- Holds a welding torch's clamp beside and below a robot's tool holder.
- Datum: centre of the holder's flat underside, x toward the torch, z up.
- Holder: two M6 screws at x = ±11, entering 10 mm; two Ø4 dowels at (17.5, 5) and (−17.5, −5), loose in the holder. Its four M6 tie screws go in from below at (±17.7, ±17.7), in Ø11 counterbores, and must stay within reach.
- Clamp: a flat seat 30 mm wide and 40 long, from x = 31.8, z = −50.6 to x = 23.5, z = −89.7, so 12° off upright. It has M6 threads 10 and 30 mm from its end, for screws M6 x 30 entering 10 mm. Two Ø4 locating pins, loose in the clamp, stand 15.5 mm along and 5.5 mm across from its middle, on opposite sides: the upper at y = 5.5, the lower, a diamond pin, at y = −5.5.
- The torch, up to Ø48, runs parallel to the seat, 38 mm in front of it.
- Load: 80 N from any side at the wire's tip, 240 mm below the seat's top.
- Near the arc: heat and spatter. 4,000 a year.

Both joints lie in one plane, so a flat plate on edge can do it: 20 mm of 6061-T6, laser cut to outline, with 1 mm left on the two edges that meet holder and clamp. A laser's edge on such a plate is out of square by some 0.3 mm, which would put the wire's tip 4 mm aside, so these two edges are milled, then drilled, reamed and tapped.

The top is 44 mm long, enough for two M6 threads between two dowels. From there the outline leans out to the clamp, where 20 mm of metal stands behind the seat; with M6 x 30 screws that leaves the 10 mm of thread the clamp offers.

The hardest load is sideways, across the plate. At the 20 x 20 section above the clamp, 80 N × 240 mm / 1333 mm³ = 14 MPa. That is low, but the wire's tip is far below, and a thin plate would let it swing.

All four pins are pressed into this part. Holder and clamp then lift off by hand and go back to the same place. The inner corner behind the clamp has an 8 mm radius.

CAD program (OpenSCAD, mm):

```openscad
// Torch arm, drawn lying flat: x is the brief's x, y its z, and z its -y. The origin is 130 mm above the holder's underside.

$fn = 96;
eps = 0.01;

PRESS = 0.02;  // interference on diameter, of ground pins in reamed holes

// M6 screws
M = 6;
PITCH = 1;
TAP_DRILL = 5;
CLEARANCE = 6.6;

HOLDER_PLATE = 8;
HOLDER_COLUMN = 112;
HOLDER_FOOT = 10;

// two dowels at each of the holder's seams
DOWEL_D = 4;
DOWEL_L = 12;
DOWEL_ARM = [17.5, 5];
DOWEL_CLAMP = [15.5, 5.5];

ARM_T = 20;
ARM_HALF = 22;
ARM_SCREWS = 11;
ARM_PAD = 20;

TORCH_OUT = 74;
TORCH_DOWN = 165;
TORCH_LEAN = 12;

CLAMP_BACK = 38;
CLAMP_TOP = -24;
CLAMP_L = 40;
CLAMP_SCREWS = [10, 30];

COLUMN_END = -HOLDER_PLATE - HOLDER_COLUMN;
ARM_TOP = COLUMN_END - HOLDER_FOOT;

// A drilled hole, up along z; depth is that of its full diameter.
module hole(d, depth, drill) {
    point = drill / 2 / tan(59);
    rotate_extrude()
        polygon([[0, -eps], [d / 2, -eps], [d / 2, depth], [0, depth + point]]);
}

// A tapped hole for a screw that goes in so far, or through a wall so thick.
module tapped(engaged) {
    thread = engaged + 2 * PITCH;
    hole(TAP_DRILL, thread + 1.7 * PITCH, TAP_DRILL);
    translate([0, 0, -eps])
        cylinder(d = M, h = thread + eps);
}

module dowel_hole() {
    d = DOWEL_D - PRESS;
    hole(d, DOWEL_L / 2 + 1, round((d - 0.2) * 10) / 10);
}

// A point beside the torch's axis, in the plane of the arm.
function on_torch(x, z) = [
    TORCH_OUT + x * cos(TORCH_LEAN) + z * sin(TORCH_LEAN),
    -TORCH_DOWN - x * sin(TORCH_LEAN) + z * cos(TORCH_LEAN)
];

// Puts its children in the torch's frame, with y along the torch's axis.
module beside_torch() {
    translate([TORCH_OUT, -TORCH_DOWN, 0])
        rotate([0, 0, -TORCH_LEAN])
            children();
}

module torch_arm_outline() {
    face = -CLAMP_BACK;
    back = -CLAMP_BACK - ARM_PAD;
    low = CLAMP_TOP - CLAMP_L;
    // rounds the one inner corner
    offset(r = -8)
        offset(delta = 8)
            polygon([
                [ARM_HALF, ARM_TOP],
                [-ARM_HALF, ARM_TOP],
                [-ARM_HALF, ARM_TOP - 20],
                on_torch(back, CLAMP_TOP + 4),
                on_torch(back, low),
                on_torch(face, low),
                on_torch(face, 4)
            ]);
}

module torch_arm_holes() {
    for (x = [ARM_SCREWS, -ARM_SCREWS])
        translate([x, ARM_TOP, 0])
            rotate([90, 0, 0])
                tapped(10);

    beside_torch()
        for (z = CLAMP_SCREWS)
            translate([-CLAMP_BACK - ARM_PAD, CLAMP_TOP - z, 0])
                rotate([0, 90, 0])
                    hole(CLEARANCE, ARM_PAD + 0.5, CLEARANCE);

    for (side = [1, -1])
        translate([side * DOWEL_ARM[0], ARM_TOP, -side * DOWEL_ARM[1]])
            rotate([90, 0, 0])
                dowel_hole();

    beside_torch()
        for (side = [1, -1])
            translate([
                0.2 - CLAMP_BACK,
                CLAMP_TOP - CLAMP_L / 2 + side * DOWEL_CLAMP[0],
                -side * DOWEL_CLAMP[1]
            ])
                rotate([0, -90, 0])
                    dowel_hole();
}

difference() {
    linear_extrude(height = ARM_T, center = true)
        torch_arm_outline();
    torch_arm_holes();
}
```
